We need the lengthwise deck member that carries the tank's front and an electrical drawer on a tracked orchard sprayer. Measure from the rear face of the removable front rail.

- The rear rail's front face is at 1,368 mm. Both end rails, and the tubes that join from the sides, are 31.75 mm square and lie level with this member.
- Uprights 31.75 mm wide support it from below, centred at 370 and 832 mm.
- The drawer's lip lies on top and is held by M6 screws from below, at 84.8 and 289.8 mm on the centre line.
- With bumps, the tank presses down with 1.0 kN, spread from 95 to 280 mm. Nothing supports the front end. Another 1.5 kN of the tank's load is spread from 410 to 850 mm. Machinery behind a strut at 1,137 mm bends it by 170 N m.

The front rail must come off without rubbing. It works outdoors and is hosed down daily. We need 600 a year.

Ahead of the first upright this is a cantilever. The load's centre is 167 mm from the upright's face, so the moment is 167 N m.

The neighbours set the depth, so I take 31.75 mm square S235 tube and choose the wall. With 2 mm the section modulus is about 2,120 mm³ and the stress 79 MPa, which mild steel carries easily; the 170 N m at the strut give about the same, and the load between the uprights gives less. The tube is sawn square, drilled, welded into the frame and powder-coated.

It is 1,367.4 mm long. Butted against the rear rail, it leaves 0.6 mm at the front, so the front rail slides out freely.

The two vertical holes are 9.8 mm, not 6.6: each takes a welded sleeve, so that the M6 screw can't crush the tube. At the rear hole the moment has fallen to about 103 N m, and even with the sleeve ignored the stress is about 65 MPa.

The model, in build123d:

```python
"""Inner rail, along x about its middle, with +x to the rear. Its middle lies 684.3 behind the front rail's rear face.

The y values below count from a line 30.25 ahead of that face."""

from math import radians, sin, tan
from build123d import *

plate_thick = 12.7
rail, rail_wall, rail_corner = 31.75, 2, 3
deck_w, deck_front, deck_z = 903, -1.5, 372
deck_rear = 1430
deck_top = deck_z + rail
rail_play = 0.6  # the front rail unbolts, so that the electrical box slides out
deck_mid = (deck_front + rail_play + deck_rear) / 2
long_rail_len = deck_rear - deck_front - rail_play - 2 * rail
end_rail_len = deck_w - 8
side_rail_x, inner_rail_x = (deck_w - rail) / 2, 248
cross, cross_wall, cross_corner, cross_z = 50.8, 3, 5, 176
cross_y = (400, 862)
strut_angle, post_top = 35, 925
weep_d, weep_z = 5, 8  # drains the foot of each upright tube that is open at its top
corner_bolt_x = 388
stout_wall = 3
stout_corner = 4
track_x = 379
wheel_gap, spacer_t = 60, 9.53  # a wheel on its bushes, and the spacer on each side of it
frame_out = track_x + wheel_gap / 2 + spacer_t
tail_beam_end = 1310
box_bolts = [(s * inner_rail_x, y) for s in (-1, 1) for y in (115, 320)]
tray_bolt_x = 180
fan_z = 668
post_rods = [(s * inner_rail_x, z - fan_z) for s in (-1, 1) for z in (450, 900)]  # x, z from the fan's axis
cone_bolt_r = 186
fan_rail_z, fan_prop_len = fan_z + cone_bolt_r * sin(radians(45)), 100
hood_bolt_y = (960, 1340)
CUT = Mode.SUBTRACT
UP = (Align.CENTER, Align.CENTER, Align.MIN)


def rod(d, a, b, mode=Mode.ADD):
    """A round bar, or a hole, from a to b."""
    way = Vector(b) - Vector(a)
    with Locations(Plane(a, z_dir=way)):
        Cylinder(d / 2, way.length, align=UP, mode=mode)


def outline(points, plane=Plane.XY):
    return plane * Face(Wire.make_polygon([Vector(*p) for p in points]))


rivet_nut_d = 9
small, stout, large = (rail, rail_wall, rail_corner), (rail, stout_wall, stout_corner), (cross, cross_wall, cross_corner)
post_len = post_top - deck_top
sleeve_hole = {6: 9.8, 8: 13, 10: 14.5}
tubes = {
    "Front rail": (*small, end_rail_len, [(s * corner_bolt_x, "Y", sleeve_hole[10]) for s in (-1, 1)]),
    "Rear rail": (*small, end_rail_len, [(s * 120, "Y", sleeve_hole[8]) for s in (-1, 1)]),
    "Side rail": (*small, long_rail_len, [(y - deck_mid, "+Y", rivet_nut_d) for y in hood_bolt_y]),
    "Inner rail": (*small, long_rail_len, [(y - deck_mid, "Z", sleeve_hole[6]) for x, y in box_bolts if x > 0]),
    "Cross rail": (*small, 2 * inner_rail_x - rail, [(0, "Y", 5)]),
    "Outrigger": (*stout, side_rail_x - inner_rail_x - rail, [(0, "Y", 5)]),
    "Upright": (*small, deck_z - cross_z - cross / 2, [(0, "Y", 5)]),
    "Fan post": (*small, post_len, [(fan_z + z - deck_top - post_len / 2, "Y", sleeve_hole[8]) for x, z in post_rods if x > 0] + [(weep_z - post_len / 2, "Z", weep_d)]),
    "Fan rail": (*small, 2 * inner_rail_x - rail, [(0, "Y", 5)] + [(s * (fan_rail_z - fan_z), "Y", sleeve_hole[6]) for s in (-1, 1)]),
    "Fan prop": (*small, fan_prop_len, [(fan_z - cone_bolt_r - deck_top - fan_prop_len / 2, "Y", sleeve_hole[6]), (weep_z - fan_prop_len / 2, "Z", weep_d)]),
    "Tail beam": (*stout, tail_beam_end - cross_y[1] - cross / 2, [(0, "Z", 5)]),
    "Cross member": (*large, 2 * (frame_out - plate_thick), [(s * tray_bolt_x, "Z", sleeve_hole[8]) for s in (-1, 1)]),
    "Strut": (*small, (deck_z - cross_z) / sin(radians(strut_angle)), [(0, "Z", 5)]),
}


def square_tube(side, wall, corner, length, holes, mitres=(0, 0)):
    a, b = (tan(radians(m)) * side / 2 for m in mitres)
    with BuildPart() as p:
        with BuildSketch(Plane.YZ):
            RectangleRounded(side, side, corner)
            RectangleRounded(side - 2 * wall, side - 2 * wall, corner - wall, mode=CUT)
        extrude(amount=length / 2 + max(abs(a), abs(b)), both=True)
        if a or b:
            cut = [(-length / 2 - 2 * a, -side), (length / 2 - 2 * b, -side), (length / 2 + 2 * b, side), (2 * a - length / 2, side)]
            extrude(outline(cut), side, both=True, mode=Mode.INTERSECT)
        for x, axis, d in holes:
            way = Vector(0, 0, side) if axis == "Z" else Vector(0, side, 0)
            rod(d, Vector(x, 0, 0) - way * (axis != "+Y"), Vector(x, 0, 0) + way, CUT)
    return p.part


result = square_tube(*tubes['Inner rail'])
```
